Display, keys and main board of a handheld roughness tester all hang in the upper half of its body, which may be 180 x 72 x 60 mm overall. From nose, centre line and sole, the display (84 x 55 mm) is centred at x = 67 with its face at z = 50.5 and a 76 x 50 mm glass rising to 53; three 15.5 x 14 mm keys stand at x = 125.5, 18 mm apart; the board's top is at z = 44.5, with holes at x = 21, y = ±9.5 and x = 138, y = ±18; USB-C socket and slide switch face rearwards at y = -8, z = 41.3 and y = 8, z = 46.7; and the lower shell has a 59.6 mm wide rim at z = 29.2 and pillars ending at z = 40, at x = 20, y = ±17 and x = 145.5, y = ±20. A hand presses 30 N on the top's rear; 1,200 a year.

Everything mounts from inside, so one ABS moulding carries the window, key openings, ribs and bosses. It is 160 x 64 mm outside and its top lies at 53 mm, level with the display's glass. Walls are 2 mm with 1 degree of draft.

Window and key openings leave 0.2 mm a side. Short ribs under the ceiling locate the display with the same play. Eight bosses of 4.8 mm have 1.8 mm pilot holes for 2.2 mm tapping screws: four end on the main board, four on the lower shell's pillars.

Grooves 0.35 mm deep over the last 22 mm give the hand a grip, and leave 1.65 mm of wall. Taken as a strip 22 mm wide between the rear pillars, 40 mm apart, it sees (30 x 40/4)/(22 x 1.65²/6) = 30 MPa under the hand. ABS stands about 40.

A recess 1 mm deep round the USB opening takes the plug's grip. The rear openings need a slide in the mould.

CAD program (build123d, mm):

```python
"""Upper shell."""

from math import radians, tan
from build123d import *

LENGTH, WIDTH, HEIGHT = 160, 64, 53
WALL, RIB, DRAFT, PLAY = 2, 1.5, 1, 0.2
CEILING = HEIGHT - WALL
SEAM, SKIRT = 28.5, 19  # lower edge of the upper shell at the rear and behind the nose
WIDEST, NARROWING = 70, 2.4
NOSE_BOW, NOSE_SLOPE, CHEEK_SLOPE, NOSE_R, EDGE_R = 7.5, 0.5, 0.27, 6, 1
SCREEN_X, SCREEN = 67, (76, 50)
REBATE = (4, 0.3)
KEY_X = 125.5
KEY_PITCH = 18
KEY = (15.5, 14)
KEY_R = 1.5
KEYS = [(KEY_X, k * KEY_PITCH) for k in (1, 0, -1)]
GRIP_X, GROOVES, GROOVE_PITCH, GROOVE = 138, 22, 2.7, (1, 0.35)
DISPLAY = (84, 55, 3)
BOARD_T = 1.6
BOARD_TOP = 44.5
BOARD_SCREWS = [(x, s * y) for x, y in ((21, 9.5), (138, 18)) for s in (1, -1)]
SHELL_SCREWS, PILLAR_TOP = [(x, s * y) for x, y in ((20, 17), (145.5, 20)) for s in (1, -1)], 40
BOSS, PILOT = 4.8, 1.8  # for 2.2 tapping screws
USB_Y, USB_Z = -8, BOARD_TOP - BOARD_T - 1.65  # USB Type-C receptacle
MASTER_AT, MASTER_Z, MASTER_TRAVEL = (154.5, 8), BOARD_TOP + 2.2, 2
UP, DOWN = (Align.CENTER, Align.CENTER, Align.MIN), (Align.CENTER, Align.CENTER, Align.MAX)
CUT = Mode.SUBTRACT


def plan(z, inset):
    """Outline of the upper shell at height z, drawn in by inset."""
    rise = z - SEAM
    lean = rise * tan(radians(DRAFT)) + inset
    side, rear = WIDTH / 2 - lean, LENGTH - lean
    cheek = (NOSE_BOW + CHEEK_SLOPE * rise + 0.6 * inset, side - NARROWING)
    with BuildSketch() as outline:
        with BuildLine():
            ThreePointArc(cheek, (NOSE_SLOPE * rise + 1.1 * inset, 0), (cheek[0], -cheek[1]))
            for s in (1, -1):
                TangentArc((WIDEST, s * side), (cheek[0], s * cheek[1]), tangent=(-1, 0))
            Polyline((WIDEST, side), (rear, side), (rear, -side), (WIDEST, -side))
        make_face()
    return outline.face()


def hood(inset):
    """The upper shell, solid."""
    with BuildPart() as body:
        loft([Pos(0, 0, z) * plan(z, inset) for z in (SKIRT - 1, HEIGHT - inset)], ruled=True)
        fillet(body.faces().sort_by(Axis.Z)[-1].edges().sort_by(Axis.X)[0], NOSE_R - inset)
        sides = [f for f in body.faces() if abs(f.normal_at().Y) > 0.9]
        rim = [e for f in sides for e in f.edges() if e.center().Z > SKIRT and abs(e.center().X - WIDEST) > 1]
        fillet(rim + [body.faces().sort_by(Axis.Z)[-1].edges().sort_by(Axis.X)[-1]], EDGE_R - inset / 4)
    return body.part


def under_seam():
    """All below the upper shell's edge, which is high at the nose's tip, sweeps down behind it and rises again to the rear."""
    with BuildPart() as below:
        with BuildSketch(Plane.XZ) as side:
            Polygon((-40, SEAM), (-40, -20), (200, -20), (200, SEAM), (110, SEAM), (28, SKIRT), (8, SKIRT), (4, SEAM), align=None)
            for x, radius in ((110, 300), (28, 200), (8, 6)):
                fillet(side.vertices().filter_by_position(Axis.X, x - 0.1, x + 0.1), radius)
        extrude(amount=WIDTH, both=True)
    return below.part


with BuildPart() as shell:
    add(hood(0))
    add(hood(WALL), mode=CUT)
    add(under_seam(), mode=CUT)
    with BuildSketch(Plane.XY.offset(HEIGHT)):
        with Locations((SCREEN_X, 0)):
            RectangleRounded(SCREEN[0] + 2 * PLAY, SCREEN[1] + 2 * PLAY, 0.4)
        with Locations(KEYS):
            RectangleRounded(KEY[0] + 2 * PLAY, KEY[1] + 2 * PLAY, KEY_R + PLAY)
    extrude(amount=-WALL, mode=CUT)
    with Locations((SCREEN_X + (SCREEN[0] + REBATE[0]) / 2, 0, HEIGHT)):
        Box(REBATE[0], SCREEN[1] - 1, REBATE[1], align=DOWN, mode=CUT)
    with BuildSketch(Plane.YZ.offset(GRIP_X)):
        with Locations((0, HEIGHT)), GridLocations(GROOVE_PITCH, 0, GROOVES, 1):
            Trapezoid(*GROOVE, 55, rotation=180, align=(Align.CENTER, Align.MIN))
    extrude(amount=LENGTH - GRIP_X, mode=CUT)
    with BuildSketch(Plane.XY.offset(CEILING)):  # ribs round the display
        with Locations((SCREEN_X, 0)):
            with GridLocations(DISPLAY[0] + 2 * PLAY + RIB, 42, 2, 2):
                Rectangle(RIB, 5)
            with GridLocations(50, DISPLAY[1] + 3.2, 2, 2):
                Rectangle(RIB, 2.8)
    extrude(amount=-2, taper=DRAFT)
    for places, z in ((BOARD_SCREWS, BOARD_TOP), (SHELL_SCREWS, PILLAR_TOP)):
        with Locations([(*p, z) for p in places]):
            Cone(BOSS / 2, BOSS / 2 + 0.15, CEILING - z, align=UP)
            Cone(PILOT / 2, PILOT / 2 - (CEILING - z) / 100, CEILING - z, align=UP, mode=CUT)
    with BuildSketch(Plane.YZ.offset(LENGTH)):  # USB Type-C port and master switch
        with Locations((USB_Y, USB_Z)):
            RectangleRounded(9.8, 4.2, 1)
        with Locations((MASTER_AT[1], MASTER_Z)):
            RectangleRounded(MASTER_TRAVEL + 3, 2.5, 0.5)
    extrude(amount=-2 * WALL, mode=CUT)
    with BuildSketch(Plane.YZ.offset(LENGTH)):  # recess for the plug's grip
        with Locations((USB_Y, USB_Z)):
            RectangleRounded(13, 7, 2)
    extrude(amount=-1.2, mode=CUT)

result = shell.part
```
